The front half of a tiny tilting camera's case holds the lens module and, together with a matching back half, grips a tilt motor and a bearing. The halves meet on the vertical plane through the tilt axis; that axis and the case's middle are the datum.

The module has a board 11.6 x 9.6 mm against the joint plane, a round holder 9.2 mm across that ends 9.3 ahead, and an 8 mm lens ending 10.7 ahead. On the right a bearing 9 mm across lies from 8.9 to 12.9 mm out. On the left the motor's 13 mm rotor ends 7.3 out; its last 2.3 mm has flats 5.25 above and below the axis, which must turn the case with up to 10 mN m. Its fixed 11 mm base stays free.

Two 1.7 mm thread-forming screws come from behind, 7.1 above and below the axis, and reach 3.5 mm past the joint. The carrier's arms are 14.3 to either side, and a travel cover is 13.4 ahead. A peg on the right arm reaches in to 13.15, in a recess of the back half, and stops the tilt at 97.5 degrees down against this half's joint face. Make 20,000 a year.

Splitting the case on the tilt axis lets motor, bearing and module be laid into open halves, and lets each half draw straight from its mould. PC-ABS takes the thread-forming screws and the glue.

The body is a drum about the axis, 19.6 mm across and 27.8 long, so it tilts with 0.4 mm to spare at each arm. A block 18.2 wide and 14 high carries the lens forward to 10.8, behind the travel cover by 2.6. The lens sits in an 8.15 mm hole with room for glue; round it the face is sunk 0.4 mm. A block 21 mm wide with a 12 x 10 mm pocket, just large enough for the module, would be solid beside it, up to 3.5 mm thick against the drum's 1.1, and its face would show sink marks. So the block's sides stand in line with the ribs, and the pocket is 15.6 x 11.6 with 2.3 mm corners, which leaves walls of about 1.5 outside the screws' bosses. The pocket's walls begin ahead of the module's board and don't square it, so the board is set level as it is glued.

Inside the drum's 1.1 mm walls, ribs do the gripping. One on the left has a seat shaped to the rotor's flats, 10.65 mm apart, so shape carries the torque and the glue only removes play. Two on the right cradle half of the bearing; the outer one is solid out to the drum's end, and its joint face takes the carrier's peg. The screws' bosses have 1.4 mm holes 4.2 deep, a little more than the screws reach.

The model, in CadQuery:

```python
"""Camera front."""

import math
import cadquery as cq

DRAFT = math.tan(math.radians(0.7))
PILOT_D = 1.4
CUP_D = 6
CAMERA_D, CAMERA_HALF, CAMERA_WALL, CAMERA_FACE, CAMERA_FRONT = 19.6, 13.9, 1.1, 10.8, (18.2, 14)
CAMERA_SCREW_Z, LENS_D = 7.1, 8
YOKE_Y = 14.3
YOKE_D = 16
SERVO_D = 13
SERVO_L = 7
SERVO_BASE = (11, 1.8)
SERVO_FLATS = 10.5
GLUE_GAP = 0.15
SIDES = (-1, 1)


def stepped(length, width, levels, radius=0, at=(0, 0)):
    """Feature: a rectangle about (y, z), lofted along x through levels (x, inset)."""
    sections = []
    for x, inset in levels:
        section = cq.Sketch().rect(length - 2 * inset, width - 2 * inset)
        if radius:
            section = section.vertices().fillet(radius - inset).reset()
        sections.append(section.moved(cq.Location(cq.Vector(0, 0, x))))
    return cq.Workplane("YZ", origin=(0, *at)).placeSketch(*sections).loft(ruled=True)


def pad(length, width, start, end, radius=0, draft=DRAFT):
    """Feature: a rectangle extruded from start to end, narrowing by the draft."""
    return stepped(length, width, [(start, 0), (end, abs(end - start) * draft)], radius)


def turned(profile):
    """Feature: a profile of (radius, y) revolved about the y axis."""
    return cq.Workplane("XY").polyline(profile).close().revolve(360, (0, 0, 0), (0, 1, 0))


def pilot(z, depth):
    """Feature: the cored hole for a thread-forming screw."""
    radius, taper = PILOT_D / 2, DRAFT * depth / 2
    return (
        cq.Workplane("XY", origin=(0, 0, z))
        .polyline([(0, 0), (0, radius + 0.25), (-0.25, radius + taper), (-depth, radius - taper), (-depth, 0)])
        .close()
        .revolve(360, (0, 0, 0), (1, 0, 0))
    )


RIB_Y = YOKE_Y - SERVO_L + 0.8
BEARING_Y = (CAMERA_HALF - 5, CAMERA_HALF - 1)


def ridged(y0, y1, z0, z1):
    """Feature: a rib or boss in the camera's room, which is thinnest at the joint face."""
    levels = [(x, -abs(x) * DRAFT) for x in (-12, 0, 12)]
    return stepped(abs(y1 - y0), abs(z1 - z0), levels, at=((y0 + y1) / 2, (z0 + z1) / 2))


def camera_room():
    """The room inside the camera's case."""
    inside = CAMERA_D / 2 - CAMERA_WALL
    low, high = BEARING_Y
    # Ribs key the motor's rotor by its flats and seat the bearing
    room = turned([
        (0, -CAMERA_HALF), (inside - 2.1, -CAMERA_HALF), (inside, -CAMERA_HALF + 2.1),
        (inside, CAMERA_HALF - 2.1), (inside - 2.1, CAMERA_HALF), (0, CAMERA_HALF),
    ])
    for ends in ((-15, -YOKE_Y + SERVO_BASE[1]), (-RIB_Y - 1.4, -RIB_Y), (low - 1, low + 0.8), (high - 1, 15)):
        room = room.cut(ridged(*ends, -10, 10))
    # The module's pocket reaches almost to the ribs, so that the block's walls are too thin to sink
    room = room.union(pad(15.6, 11.6, 0, -CAMERA_FACE + 1.5, 2.3))
    for side in SIDES:
        room = room.cut(ridged(-CUP_D / 2, CUP_D / 2, side * (CAMERA_SCREW_Z - 2), side * 10))

    seat = 4.5 + GLUE_GAP / 2
    bearing = turned([
        (0, low - 2), (3.7, low - 2), (3.7, low - 0.1), (seat, low - 0.1),
        (seat, high + 0.1), (3.7, high + 0.1), (3.7, 15), (0, 15),
    ])
    base_y = -YOKE_Y + SERVO_BASE[1] + 0.3
    base = cq.Workplane("XZ", origin=(0, base_y, 0)).circle((SERVO_BASE[0] + 0.8) / 2).extrude(base_y + 15)
    rotor = (
        cq.Workplane("XZ", origin=(0, -RIB_Y + 0.3, 0))
        .circle((SERVO_D + GLUE_GAP) / 2)
        .extrude(2)
        .intersect(cq.Workplane("XY").box(20, 40, SERVO_FLATS + GLUE_GAP))
    )
    return room.union(bearing).union(base).union(rotor)


def camera_case():
    """The front half of the camera's case, parted at x = 0."""
    radius = CAMERA_D / 2
    case = turned([
        (0, -CAMERA_HALF), (YOKE_D / 2, -CAMERA_HALF), (radius, -CAMERA_HALF + 1.6),
        (radius, CAMERA_HALF - 1.6), (YOKE_D / 2, CAMERA_HALF), (0, CAMERA_HALF),
    ])
    front = stepped(*CAMERA_FRONT, [(-3, -0.6), (-CAMERA_FACE + 0.7, 0), (-CAMERA_FACE, 0.7)], 3.5)
    return case.union(front).intersect(pad(2 * CAMERA_HALF, 24, 0, -12)).cut(camera_room())


def make_camera_front():
    half = camera_case()
    half = half.cut(pad(CAMERA_FRONT[0] - 4.5, CAMERA_FRONT[1] - 4.5, -CAMERA_FACE, -CAMERA_FACE + 0.4, 2, 0.5))
    lens = cq.Workplane("YZ", origin=(-CAMERA_FACE, 0, 0)).circle((LENS_D + GLUE_GAP) / 2).extrude(CAMERA_FACE - 5)
    half = half.cut(lens)
    for side in SIDES:
        half = half.cut(pilot(side * CAMERA_SCREW_Z, 4.2))
    return half


result = make_camera_front()
```
